A stack of terminal rows needs a lid that also guides the top row's ten cable pairs from the right side to their cells. Datum: lid's underside, in the middle of the block's front plane; x right, y back, z up, in mm.
- The top row's upper surface is at z -3.7, y 31 to 111. Further forward it rises to z -0.6 at most. Nine wedges, one between each two cells, reach back at that height to y 33.8. Pairs enter at the right, x 70.3, and leave at y 34, one per cell, every 13.5 from x -60.75. Wires are 1.1 to 1.3 over insulation.
- Side walls of the row below end at z -1.2 on the left and -3.2 on the right, y 31 to 95.
- Strips at the front corners, from x ±70.5 outward and y 0 to 32, have a top wall with its underside at z 0.5.
- Rear side covers have end walls starting at y 111, underside z -0.5, from x ±38.5 outward.
- Both are fitted after the lid and should hold it without fasteners.
- Keep the first 9 of depth clear for the wiring tool.
- V-0; 20,000 a year.

Nothing but fingers and wires loads the lid, so it is a 2 mm plate of ABS V0, 140.6 mm wide, from y 9.5 to 110.8.

Ribs 3 mm high under it form ten quarter-round channels. They stop 0.7 mm above the row, less than a wire's thickness, so no wire slips into the next channel. The right wall has an opening 3.2 mm wide for each pair, every 5 mm. The front opening serves the nearest cell, so the pairs never cross. On the left, where no pair enters, a low rim closes the gap to the wall below.

Four tabs replace screws. Two at the front reach 1.5 mm out under the corner strips' top walls. Two at the rear, each 10 mm wide, step down and reach 2.5 mm back under the side covers. All have 0.2 to 0.3 mm of play in height. The front ends of nine ribs stand 0.2 mm behind the row's wedges, which keep the lid from sliding forward until its rear tabs leave the side covers.

The mould parts at the underside and steps down at the rear tabs. The gate sits on one of these, where it is hidden.

CAD program (CadQuery, mm):

```python
"""Top cover. Its origin lies on the underside."""

import math

import cadquery as cq

PAIRS = 10
PAIR_PITCH = 13.5
PLAY = 0.2
CELL_X = [PAIR_PITCH * (k - (PAIRS - 1) / 2) for k in range(PAIRS)]
REAR_Y = 111
SIDE_X, FLANGE_T = 70.3, 1.6
GUIDE_Y = 34
GUIDE_END_Y = 95
FLANGE_Y = 31.2
UNDER_H = 2
RIB_T = 1.2
HOLE_Y = 41.5
HOLE_PITCH = 5
HOLE_W = 3.2
HOLES_Y = [HOLE_Y + HOLE_PITCH * k for k in range(PAIRS)]
COVER_T, COVER_Y, COVER_RIB = 2, 9.5, 3
TAB_Y, TAB_L, TAB_T, TAB_REACH, TAB_Z = 19, 5, 1.4, 1.5, 0.3
REAR_TAB_X, REAR_TAB_Z, REAR_TAB_REACH = 50, -0.8, 2.5


def channel_ribs():
    """The ribs that lead ten pairs from the holes of the right side to their cells."""
    edge = SIDE_X - FLANGE_T / 2
    half = RIB_T / 2
    plan = cq.Workplane("XY")
    for x, y in zip(CELL_X, HOLES_Y):
        x, y = -(x + PAIR_PITCH / 2), y + HOLE_PITCH / 2
        radius = y - GUIDE_Y
        turn_x = x + radius
        outer = (radius + half) * math.sqrt(0.5)
        inner = (radius - half) * math.sqrt(0.5)
        plan = (
            plan.moveTo(edge, y + half)
            .lineTo(turn_x, y + half)
            .threePointArc((turn_x - outer, GUIDE_Y + outer), (x - half, GUIDE_Y))
            .lineTo(x + half, GUIDE_Y)
            .threePointArc((turn_x - inner, GUIDE_Y + inner), (turn_x, y - half))
            .lineTo(edge, y - half)
            .close()
        )
    return plan.moveTo(edge - 2, HOLE_Y - HOLE_PITCH / 2).rect(4, RIB_T).extrude(-COVER_RIB)


def skirt():
    """The right side's wall below a plate, with a hole for each cable pair"""
    wall = cq.Workplane("XY", origin=(SIDE_X - FLANGE_T, FLANGE_Y, -COVER_RIB)).box(
        FLANGE_T, GUIDE_END_Y - FLANGE_Y, COVER_RIB, centered=False
    )
    holes = (
        cq.Workplane("XY")
        .pushPoints([(SIDE_X, y) for y in HOLES_Y])
        .box(2 * FLANGE_T, HOLE_W, 4 * COVER_RIB)
    )
    return wall.cut(holes)


end = REAR_Y - PLAY
cover = (
    cq.Workplane("XY", origin=(0, COVER_Y, 0))
    .box(2 * SIDE_X, end - COVER_Y, COVER_T, centered=(True, False, False))
    .cut(
        cq.Workplane("XY")
        .pushPoints([(-SIDE_X, TAB_Y), (SIDE_X, TAB_Y)])
        .box(2 * TAB_REACH, TAB_L, 4 * COVER_T)
    )
)

# channels for the top row's cable pairs
cover = cover.union(skirt().union(channel_ribs()))
cover = cover.union(
    cq.Workplane("XY", origin=(-SIDE_X, FLANGE_Y, UNDER_H - COVER_RIB)).box(
        FLANGE_T, GUIDE_END_Y - FLANGE_Y, COVER_RIB - UNDER_H, centered=False
    )
)

# tabs under the corner strips and the rear side covers
x, top = SIDE_X - TAB_REACH, TAB_Z
tab = (
    cq.Workplane("XZ", origin=(0, TAB_Y, 0))
    .polyline([
        (x - TAB_T, top - TAB_T),
        (SIDE_X + TAB_REACH, top - TAB_T),
        (SIDE_X + TAB_REACH, top),
        (x - TAB_T, top),
    ])
    .close()
    .extrude(TAB_L / 2, both=True)
)
cover = cover.union(tab).union(tab.mirror("YZ"))

top, tip = REAR_TAB_Z, end + REAR_TAB_REACH
for x in (-REAR_TAB_X, REAR_TAB_X):
    rear_tab = (
        cq.Workplane("YZ", origin=(x, 0, 0))
        .polyline([
            (end - TAB_T, 0),
            (end - TAB_T, top - TAB_T),
            (tip, top - TAB_T),
            (tip, top),
            (end, top),
            (end, 0),
        ])
        .close()
        .extrude(TAB_L, both=True)
    )
    cover = cover.union(rear_tab)

result = cover
```
